The rotor shaft of a toy quadcopter needs a plain bearing at each end of its nylon tube; 800,000 a year cover both ends of four rotors.

The shaft is ground to 1.96 mm and turns at up to 6,100 rpm. The tube's seats are 4.9 mm in bore and 1.8 mm deep, and the bearing must stand slightly proud of the tube. At the top, the shaft's head rests on the bearing when the rotor is still; a 0.3 mm fillet runs from shaft to head. At the bottom, a steel washer, 5 mm outside and 2.2 mm inside, presses up against it with the rotor's lift, 0.42 N. Gear and shaft add about 0.6 N sideways, and a topple puts some 48 N on the upper bearing for a moment. I want one part for both ends, fitted either way up and never oiled by the user.

No one will oil it, so the bearing carries its own: bronze powder, pressed, sintered, sized in the bore and filled with oil.

The bore is 2.0 mm, which leaves 0.04 mm on the shaft. The outside is 5 mm for a 0.1 mm press in the seat, and the 2 mm length stands 0.2 mm proud, so head and washer rub on bronze and not on nylon.

Load is small. The surface runs at π × 2 mm × 102 rev/s = 0.64 m/s, and 0.6 N over 2 x 1.4 mm, the plain bore between the mouths, is 0.21 MPa, far below what oiled bronze carries. The topple's 48 N makes 17 MPa, but only for a moment.

Both ends have the same 2.7 mm mouth, for the shaft's fillet, 2.56 mm across at the head. That makes the bush reversible. The mouth is 0.3 mm deep, as the fillet is high. At a depth of 0.2 mm the fillet is still 1.994 mm across, so a mouth that ended there would clear it only while the shaft is centred. With the shaft 0.02 mm to one side, the fillet would ride on the bore's edge and hold the head up to 0.1 mm off the bronze. The same 0.02 mm brings the fillet's rim out to 1.30 mm from the bush's axis, where a 2.6 mm mouth would just touch it; 2.7 mm leaves 0.05 mm. The chamfer stops at 2.3 mm in a small flat, so the pressing punch has no feather edge to break.

The model, in CadQuery:

```python
"""Bush."""

import cadquery as cq

BUSH_BORE = 2
BUSH_D = 5
BUSH_L = 2
BUSH_CHAMFER, BUSH_MOUTH_D, BUSH_LAND_D = 0.3, 2.7, 2.3  # as deep as the shaft's fillet; the chamfer ends in a flat, so that the punch has no feather edge

bush = (
    cq.Workplane("XZ")
    .polyline([
        (BUSH_D / 2, 0),
        (BUSH_D / 2, BUSH_L),
        (BUSH_MOUTH_D / 2, BUSH_L),  # room for the fillet under the shaft's head
        (BUSH_LAND_D / 2, BUSH_L - BUSH_CHAMFER),
        (BUSH_BORE / 2, BUSH_L - BUSH_CHAMFER),
        (BUSH_BORE / 2, BUSH_CHAMFER),
        (BUSH_LAND_D / 2, BUSH_CHAMFER),
        (BUSH_MOUTH_D / 2, 0),
    ])
    .close()
    .revolve(360, (0, 0, 0), (0, 1, 0))
)

result = bush
```
